A solvent pump's cylinder is closed at its lower end by this part, through which a 14 mm ram moves up and down. The liquid under the piston also enters and leaves here.

Datum: the ram's axis and the top of the backing plate on which this part stands.

- Cylinder: 32 mm outside, 20 mm bore, its end face at 14 mm. Two M3 threads in it, 13.2 mm to each side, take screws that come up through the backing plate.
- Piston: its washer comes down to 22 mm.
- Ram seal: a lip seal 14 x 20 x 4 mm, held from below by the backing plate.
- Cylinder seal: O-ring 16.5 x 2 mm.
- Two tubes with 1/4-28 flat-bottom nuts, heads 9.5 mm. A wall 30 mm from the axis, parallel to the line of the screws, blocks one side.
- Tie rods: two, 10 mm thick and parallel to the ram, pass this part 22.5 mm to each side of the axis, on the line of the screws.
- Up to 17 bar; 410 mL/min in.
- Water, alcohols, hexane, ethyl acetate, dichloromethane.
- Quantity: 1200 a year, two per instrument.

Two seals meet in this part: one on the moving ram, one in the cylinder. It is turned from 316 stainless, which suits the solvents.

A 34 mm flange, 14 mm thick, fills the space between backing plate and cylinder, and clears each tie rod by 0.5 mm. A spigot of 19.95 mm enters the 20 mm bore by 7 mm, which centres the cylinder on the ram's seal and ends 1 mm short of the piston's washer. Its groove is 16.8 mm across, so the 2 mm O-ring has 1.6 mm of room and is squeezed by 20%.

The lip seal drops into a pocket 4.2 mm deep from below, past a small lead-in. Above it the bore is 15.5 mm, and the 0.75 mm gap round the ram carries the liquid. Under the O-ring groove this leaves a 0.65 mm wall, which at 17 bar bears 1.7 x 7.75 / 0.65 = 20 MPa, little for 316.

Both ports face away from the wall, 45° to either side, where their nuts clear each other, the screws and the tie rods.

The part in build123d (millimetres):

```python
"""Gland."""

from math import cos, radians, sin
from build123d import *

Z = Vector(0, 0, 1)
CUT = Mode.SUBTRACT
THREADS = {3: (0.5, 2.5), 4: (0.7, 3.3), 4.83: (0.794, 4.1), 5: (0.8, 4.2), 6: (1, 5), 6.35: (0.907, 5.5), 7.94: (1.058, 6.9), 10: (1, 9), 16: (1, 15)}
CLEAR = {3: 3.4, 4: 4.5, 5: 5.5}
PORT = 6.35
PORT_DEPTH = 8
BORE = 20
RAM_D = 14
LIP_ROOM = 4.2
GLAND_D, GLAND_T, GLAND_SPIGOT, GLAND_PORT_Z, GLAND_SCREWS = 34, 14, 7, 9, (-13.2, 13.2)
GLAND_PORTS = {"in": 45, "out": -45}
GROOVE_Z = GLAND_T + 3
GROOVE_W = 2.5
GROOVE_D = 16.8


def radial(angle):
    return Vector(cos(radians(angle)), sin(radians(angle)), 0)


def rods(points, way, d, length, mode=Mode.ADD):
    with Locations([Plane(Vector(p), z_dir=way).location for p in points]):
        Cylinder(d / 2, length, align=(Align.CENTER, Align.CENTER, Align.MIN), mode=mode)


def holes(points, way, *steps):
    """Holes from the points along a way; each step is a diameter and a depth."""
    for d, depth in steps:
        rods(points, way, d, depth, CUT)


def ports(points, way, passage, size=PORT, depth=PORT_DEPTH):
    """Flat-bottom tube ports, with the passage beyond."""
    pitch, core = THREADS[size]
    holes(points, way, (size, round(depth - 1.65 * pitch, 1)), (core, depth), passage)


def turned(*steps, mode=Mode.ADD):
    """A solid of revolution about z from (diameter, z) points."""
    points = [(0, steps[0][1]), *[(d / 2, z) for d, z in steps], (0, steps[-1][1])]
    with BuildSketch(Plane.XZ) as half:
        Polygon(*points, align=None)
    revolve(half.sketch, Axis.Z, mode=mode)


d, top = BORE - 0.05, GLAND_T + GLAND_SPIGOT
with BuildPart() as gland:
    turned((GLAND_D, 0), (GLAND_D, GLAND_T), (d, GLAND_T), (d, GROOVE_Z), (GROOVE_D, GROOVE_Z), (GROOVE_D, GROOVE_Z + GROOVE_W), (d, GROOVE_Z + GROOVE_W), (d, top - 0.5), (d - 0.6, top))
    turned((BORE + 0.6, 0), (BORE, 0.6), (BORE, LIP_ROOM), (RAM_D + 1.5, LIP_ROOM), (RAM_D + 1.5, top), mode=CUT)
    for a in GLAND_PORTS.values():
        ports([radial(a) * GLAND_D / 2 + Z * GLAND_PORT_Z], -radial(a), (2, 10))
    holes([(0, y, 0) for y in GLAND_SCREWS], Z, (CLEAR[3], GLAND_T))

result = gland.part
```
